An air cylinder with 75 mm of stroke and 2.5 kN of push must swing a gripper jaw through 55° by way of this piece, which is welded to the jaw and its 20 mm shaft. With the jaw open and the shaft's axis as datum, the 5 mm jaw plate leaves the shaft outward at 11° below level for 66 mm, then runs 92 mm at 59° and 91 mm at 92°, with 5 mm inside bends; its first leg ends beside this piece, while the other two pass over it. The cylinder lies almost level above the shaft and ends in a fork with a 10 mm gap and a 10 mm pin. Production is 600 a year, for dusty work.

The stroke settles the length. Swinging 27.5° either side of upright, a pin 81 mm from the shaft moves 2 × 81 × sin 27.5° = 74.8 mm, just inside the 75 available. The symmetrical swing also keeps the lever arm between 71 and 81 mm, so the jaw gets at least 2.5 kN × 71 mm = 178 N m.

The lever is laser-cut from 8 mm S355, which leaves 1 mm in the fork on each side. The pin's eye has a 10 mm radius; its 80 mm² beside the hole see 31 MPa. Only that hole is reamed. A hub of 19 mm radius surrounds the shaft with room for a weld.

The plate does not stop at the shaft. It carries on under the jaw as a rib, past both bends and 20 mm along the last leg, tapering to 3 mm. The bends would otherwise carry the whole grip in 5 mm plate.

CAD program (CadQuery, mm):

```python
"""Jaw lever."""

from math import cos, radians, sin
import cadquery as cq

JAW_SWING = 55
SHAFT_D = 20
JAW_T = 5
JAW_R = 5
JAW_DROOP = 11
JAW_LEGS = (66, 92, 91)
JAW_BENDS = (-48, -33)
SHOULDER = 3
LEVER_T = 8
LEVER_L = 81
LEVER_EYE = 10
LEVER_HUB = 19
LEVER_TIP = (-LEVER_L * sin(radians(JAW_SWING / 2)), LEVER_L * cos(radians(JAW_SWING / 2)))
LEVER_BELLY, LEVER_HEEL = (42, 52), (74, -8)
FINGER_ROOT, FINGER_DEEP, FINGER_TOE, FINGER_END = (60, -37), 10, 20, 3  # the lever runs on under the jaw as a rib, past both bends
CLEVIS_PIN_D = 10


def fold_planes(t, r, legs, bends):
    """The underside of each straight leg of a folded strip, at its start; the first lies on XY."""
    here = cq.Location((0, 0, 0))
    planes = [here]
    for leg, bend in zip(legs, bends):
        centre = r + t if bend > 0 else -r
        here = here * cq.Location((leg, 0, centre), (0, 1, 0), -bend) * cq.Location((0, 0, -centre))
        planes.append(here)
    return planes


def jaw_seat():
    """Where the jaw lies on its shaft."""
    return cq.Location((0, 0, 0), (0, 1, 0), JAW_DROOP) * cq.Location((SHAFT_D / 2, 0, -JAW_T / 2))


def on_jaw(leg, along, off=0):
    """A point by the inner face of one of the jaw's legs, seen along the shaft."""
    spot = jaw_seat() * fold_planes(JAW_T, JAW_R, JAW_LEGS, JAW_BENDS)[leg] * cq.Location((along, 0, off))
    x, _, z = spot.toTuple()[0]
    return x, z


along = cq.Vector(*LEVER_TIP).normalized()
inward, tip = cq.Vector(-along.y, along.x), cq.Vector(*LEVER_TIP)
up, down = cq.Vector(0, 1), cq.Vector(0, -1)

result = (
    cq.Workplane("XY")
    .moveTo(*LEVER_HEEL)
    .threePointArc(LEVER_BELLY, tip + up * LEVER_EYE)
    .threePointArc(tip + (up + inward).normalized() * LEVER_EYE, tip + inward * LEVER_EYE)
    .lineTo(inward.x * LEVER_HUB, inward.y * LEVER_HUB)
    .threePointArc((inward + down).normalized() * LEVER_HUB, (0, -LEVER_HUB))
    .lineTo(*FINGER_ROOT)
    .lineTo(*on_jaw(1, JAW_LEGS[1], -FINGER_DEEP))
    .lineTo(*on_jaw(2, FINGER_TOE, -FINGER_END))
    .lineTo(*on_jaw(2, FINGER_TOE))
    .lineTo(*on_jaw(2, 0))
    .lineTo(*on_jaw(1, JAW_LEGS[1]))
    .lineTo(*on_jaw(1, SHOULDER))
    .lineTo(*on_jaw(1, SHOULDER, JAW_T))
    .close()
    .moveTo(0, 0)
    .circle(SHAFT_D / 2 + 0.15)
    .moveTo(*LEVER_TIP)
    .circle(CLEVIS_PIN_D / 2)
    .extrude(LEVER_T)
)
```
